- A loose hand key, supplied with each wall-mounted switchgear enclosure, that locks and unlocks its door by a quarter turn.
- It fits a 3 mm double-bit lock to DIN 43668. Depths count from the face of the lock's insert:
  - a round pocket 7 mm deep, 9 mm wide at the mouth and 8.5 mm at the floor;
  - a slot across it, 3.2 mm wide at the floor and equally deep, through the whole 15 mm insert;
  - a central pin, 3 mm thick and 6.5 mm high.
- The insert turns in a fixed 15.2 mm bore, whose rim stands 1 mm proud of the insert's face.
- Torque is 3 N·m at most, by bare or gloved fingers, which need room in front of the door.
- Used in industrial halls with dust and water, and likely to be dropped.
- 20,000 a year.

A key that lies about in wet halls should not rust, and 3 N·m is within reach of a strong plastic. I mould it in PA6-GF30.

The barrel is 8 mm across and carries two bits, 14 mm over their tips and 2.8 mm thick. They turn inside the fixed bore without touching it. At worst each bears on its tip with 3,000 / (2 x 7) = 214 N, which bends its root at 214 x 3 / 9.1 = 71 MPa. The material holds about 100 MPa when damp.

Behind the bits the shank grows to 10 mm. It can't enter the 9 mm pocket, so it stops the key at full depth. It also holds the bow 17 mm off the insert, which leaves room for fingers.

The bow is 44 mm wide, so the fingers push with 3,000 / 44 = 68 N at each edge. It is hollowed from both sides to a 2.5 mm web.

Bits and bow lie in one plane, where the mould parts. One slide forms the bore, which runs 23 mm deep, well past the pin, to thin the shank's walls.

The part in build123d (millimetres):

```python
"""Key. Double-bit key, 3 mm, along x from its tip."""

from build123d import *

HEAD_D = 15
KEY_PIN = 3
KEY_SLOT = 3.2
KEY_DEPTH = 7
KEY_D, KEY_SHANK, KEY_L, BOW = 8, 10, 24, (22, 44, 11)
ON_BASE = (Align.CENTER, Align.CENTER, Align.MIN)

long, wide, thick = BOW
with BuildPart() as key:
    with BuildSketch():
        with Locations((KEY_L + long / 2, 0)):
            RectangleRounded(long, wide, 8)
    extrude(amount=thick / 2, taper=2)
    with BuildSketch(Plane.XY.offset(1.25)):
        with Locations((KEY_L + long / 2, 0)):
            RectangleRounded(long - 5, wide - 5, 5.5)
    extrude(amount=thick / 2, taper=-2, mode=Mode.SUBTRACT)
    fillet(key.faces().filter_by(Plane.XY).sort_by(Axis.Z)[1].edges(), 1)
    mirror(about=Plane.XY)
    with BuildSketch(Plane.YZ):
        Circle(KEY_D / 2)
    extrude(amount=KEY_DEPTH)
    with BuildSketch(Plane.YZ.offset(KEY_DEPTH)):
        Circle(KEY_SHANK / 2)
    extrude(amount=KEY_L + 1 - KEY_DEPTH)
    Box(KEY_DEPTH, HEAD_D - 1, KEY_SLOT - 0.4, align=(Align.MIN, Align.CENTER, Align.CENTER))
    with Locations(Plane.YZ):
        Cone(KEY_PIN / 2 + 0.3, KEY_PIN / 2 + 0.05, KEY_L - 1, align=ON_BASE, mode=Mode.SUBTRACT)

result = key.part
```
